Design the piece that carries the sound from the tines of a thumb piano into its soundboard. A Ø3 steel rod, 131 mm long, lies along its top with its axis 12 mm above the board. Twenty-one tines on 6 mm centres cross the rod, and each presses it down with about 23 N for good.

From the rod's axis the tines rise at 11° toward the player. On the other side they sink toward the head: 6 mm behind the axis their undersides are only 12.4 mm above the board.

The spruce board is 132 mm wide and lies over a hollow 118 mm wide, with 7 mm walls outside that. The board will creep over the years, and the rod must not sink with it. The rod's height sets the clamping force, so hold it within 0.1 mm. We need 20,000 a year, for indoor use.

As the board creeps, this piece has to carry the rod from wall to wall by itself. I therefore make it the full 132 mm long, in steel, milled from 12 × 12 bright bar. With 480 N spread over the 118 mm hollow, bending is 480 × 118 / 8 / 239 = 30 MPa, roughly an eighth of mild steel's yield strength. If the board shed all of that load, the middle would sag 5 × 480 × 118³ / (384 × 210,000 × 1,500) = 0.03 mm, within the 0.1 mm allowed. Beech in the same section would sag about 0.5 mm, five times what is allowed. The steel bridge weighs about 140 g, where beech would weigh 13 g, so its sound must be tried before it is made in numbers.

A half-round groove of R1.5 in the top seats the rod with its axis level with the bridge's top face. Half the rod stands proud, so the tines touch the rod and not the bridge.

Both upper shoulders are rounded R3. A square rear corner would sit only 0.4 mm below the sinking tines.

The section is constant, so a set of form cutters mills groove and shoulders along whole steel bars in one pass. That also keeps the groove's height uniform. Pieces are sawn to length, deburred and nickel-plated against rust. Wood glue doesn't hold on nickel, so epoxy bonds the bridge to the board, over its middle 60 mm only: the board's grain runs across the bridge, and steel doesn't swell and shrink with it.

The part in OpenSCAD (millimetres):

```openscad
// Bridge, in nickel-plated steel.

$fn = 96;

WIDTH = 132;
STRIP_W = 12;
BRIDGE_H = 12;
BRIDGE_R = 3;
ROD_D = 3;

eps = 0.01;

module rod() {
    translate([0, 0, BRIDGE_H])
        rotate([90, 0, 90])
            cylinder(d = ROD_D, h = WIDTH + 2 * eps, center = true);
}

// End view of the strip, with its two upper corners rounded
module profile() {
    hull() {
        translate([-STRIP_W / 2, 0])
            square([STRIP_W, BRIDGE_H - BRIDGE_R]);
        for (side = [-1, 1])
            translate([side * (STRIP_W / 2 - BRIDGE_R), BRIDGE_H - BRIDGE_R])
                circle(r = BRIDGE_R);
    }
}

module bridge() {
    difference() {
        rotate([90, 0, 90])
            linear_extrude(height = WIDTH, center = true)
                profile();
        rod();
    }
}

bridge();
```
